- The ear of a toy robot that a baby turns by hand, without end, to bring pictures into view.
- Datum: the ear's back is z = 0 and outward is +z, on the turning axis.
- It turns over a fixed picture disc, 59.3 mm across, whose face is at z = 8. The pictures lie on a ring of 17 mm radius.
- The disc's middle is a bearing, 7.25 mm wide at its inner end, from z = 8 down to −6.5.
- A click wheel inside the head starts at z = −6.6. It has a seat 3 deep and 7 across, with flats 5.1 apart, and a 2.6 by 12 screw through a 2 mm floor. It must turn with the ear and hold it on.
- A child pulls with 90 N, at worst at the very rim. Clicking takes up to 48 N mm.
- Room: 28 mm outward; the table is 38.5 mm below the axis.

Small hands need something to push on, so nine rounded blocks stand on the rim, out to a radius of 34 mm. There 48 N mm takes only 1.4 N. A 15 mm window, 17 mm off the axis, shows the pictures.

The dial is a hollow ABS moulding, 17.5 high with 2 mm walls. Its axle, 7 mm across at the tip, runs through the disc's bearing and ends in flats that drive the click wheel.

A pull at the rim tries to snap that axle. Six ribs, 1.6 thick, run out from it to the rim, 0.5 above the disc. When the dial tilts by about a degree, they land on the disc some 28 mm out on the far side. The screw then carries 90 × (31 + 28) / 28 = 190 N in tension, and the axle is spared most of the bending. A ring round the axle, 0.1 above the disc, takes the everyday thrust. A collar stiffens the window's edge. A pull at the rim is the first thing to test.

The model, in build123d:

```python
"""Blue ear."""

import functools
import math
from build123d import *

WALL = 2
DRAFT, CORE_DRAFT, SHUT_DRAFT = 1, 0.6, 3  # on walls; on ribs, bosses and cores; where steel shuts on steel
FIT = 0.1
LEAD_IN = 0.3
PILOT_D = 2.1
EAR_X = 72
EAR_R = 32
BLOCK_R = 34
BLOCKS = 9
BLOCK_W = 15
EAR_RIBS, EAR_RIB_W = 6, 1.6
BLOCK_EDGE_R = 0.8
DIAL_H = 17.5
DIAL_FACE_R, DIAL_FACE_H, DIAL_FACE_T, DIAL_WINDOW_D, DIAL_WINDOW_AT = 24.5, 15.5, 2.4, 15, 17
DISC_H, DIAL_RIB_GAP, DIAL_HUB_R = 8, 0.5, 6.9
SEAT_IN_X = 65.5
NECK_H = SEAT_IN_X - FIT - EAR_X
AXLE_D, AXLE_FLATS, AXLE_KEY_L = 7, 5, 3
UP = (0, 0, 1)


def slope(degrees):
    return math.tan(math.radians(degrees))


def level(z):
    return Plane.XY.offset(z)


def rounds(places, d, plane):
    with BuildSketch(plane) as sketch:
        with Locations(*places):
            Circle(d / 2)
    return sketch.sketch


def flatted(d, flats, plane):
    with BuildSketch(plane) as sketch:
        Circle(d / 2)
        Rectangle(2 * d, flats, mode=Mode.INTERSECT)
    return sketch.sketch


def pilots(places, plane, depth, way, d=PILOT_D):
    """Drafted pilot holes with a lead-in, from the plane along the way."""
    with BuildPart() as hole:
        with BuildSketch(Plane.XZ):
            r = d / 2
            Polygon((0, 0), (r + LEAD_IN, 0), (r, LEAD_IN), (r - depth * slope(CORE_DRAFT), depth), (0, depth), align=None)
        revolve()
    return [Plane(plane.from_local_coords(place), z_dir=way) * hole.part for place in places]


def drum(r, height, edge_r):
    """The section of a drafted disc with a rounded edge."""
    with BuildSketch(Plane.XZ) as section:
        Polygon((0, 0), (r, 0), (r - height * slope(DRAFT), height), (0, height), align=None)
        fillet(vertices().sort_by_distance((r, height))[0], edge_r)
    return section.sketch


def rim_blocks(height, first, inset=0.0):
    """The blocks round an ear's rim; with an inset, the pockets under them."""
    with BuildPart() as blocks:
        with BuildSketch():
            with PolarLocations(EAR_R, BLOCKS, first):
                Trapezoid(BLOCK_W + 2.5 - 2 * inset, 8, 72, rotation=-90)
        extrude(amount=height, taper=DRAFT)
        revolve(drum(BLOCK_R - inset, height - inset, 1.5 - inset / 2), mode=Mode.INTERSECT)
        if not inset:
            flanks = [f for f in blocks.faces().filter_by(GeomType.PLANE) if abs(f.normal_at().Z) < 0.5 and f.center().dot(f.normal_at()) > 0]
            fillet([e for f in flanks for e in f.edges() if e.center().Z > 1 and math.hypot(e.center().X, e.center().Y) > EAR_R - 3], BLOCK_EDGE_R)
    return blocks.part


def axle(top):
    """An ear's middle boss, with flats for the click wheel and a pilot for its screw"""
    with BuildPart() as boss:
        extrude(rounds([(0, 0)], AXLE_D, level(NECK_H)), top - NECK_H, taper=-CORE_DRAFT)
        extrude(flatted(AXLE_D - FIT, AXLE_FLATS, level(NECK_H)), -AXLE_KEY_L, taper=CORE_DRAFT)
        add(pilots([(0, 0)], level(NECK_H - AXLE_KEY_L), top - NECK_H + AXLE_KEY_L, UP), mode=Mode.SUBTRACT)
    return boss.part


@functools.cache
def make_blue_ear():
    """A dial with a window over the picture disc."""
    under, low, window = DIAL_FACE_H - DIAL_FACE_T, DISC_H + DIAL_RIB_GAP, [(DIAL_WINDOW_AT, 0)]
    with BuildPart() as room:
        revolve(drum(EAR_R - WALL, DIAL_H - WALL, 0.5))
        add(rim_blocks(DIAL_H - 1, 0, WALL))
        extrude(rounds([(0, 0)], 2 * (DIAL_FACE_R + WALL), level(under)), DIAL_H, taper=-3, mode=Mode.SUBTRACT)
        # Ribs, a hub ring and the window's collar carry a pull on the rim to the axle; the ring is the thrust face
        with BuildSketch(level(low)):
            with PolarLocations(AXLE_D / 3, EAR_RIBS):
                Rectangle(BLOCK_R, EAR_RIB_W, align=(Align.MIN, Align.CENTER))
        extrude(amount=DIAL_H, taper=-CORE_DRAFT, mode=Mode.SUBTRACT)
        ring = level(DISC_H + FIT)
        extrude(rounds([(0, 0)], 2 * DIAL_HUB_R, ring).cut(rounds([(0, 0)], 2 * (DIAL_HUB_R - EAR_RIB_W), ring)), under, taper=-CORE_DRAFT, mode=Mode.SUBTRACT)
        extrude(rounds(window, DIAL_WINDOW_D + 2 * EAR_RIB_W, level(low)), under - low, taper=-SHUT_DRAFT, mode=Mode.SUBTRACT)
    with BuildPart() as dial:
        revolve(drum(EAR_R, DIAL_H, 2))
        extrude(rounds([(0, 0)], 2 * DIAL_FACE_R, level(DIAL_FACE_H)), DIAL_H, taper=-3, mode=Mode.SUBTRACT)
        fillet(dial.faces().sort_by(Axis.Z)[-1].inner_wires()[0].edges(), 1.5)
        add(rim_blocks(DIAL_H - 0.5, 0))
        add(room.part, mode=Mode.SUBTRACT)
        add(axle(under))
        extrude(rounds(window, DIAL_WINDOW_D, level(low)), DIAL_H, taper=-SHUT_DRAFT, mode=Mode.SUBTRACT)
    return dial.part


result = make_blue_ear()
```
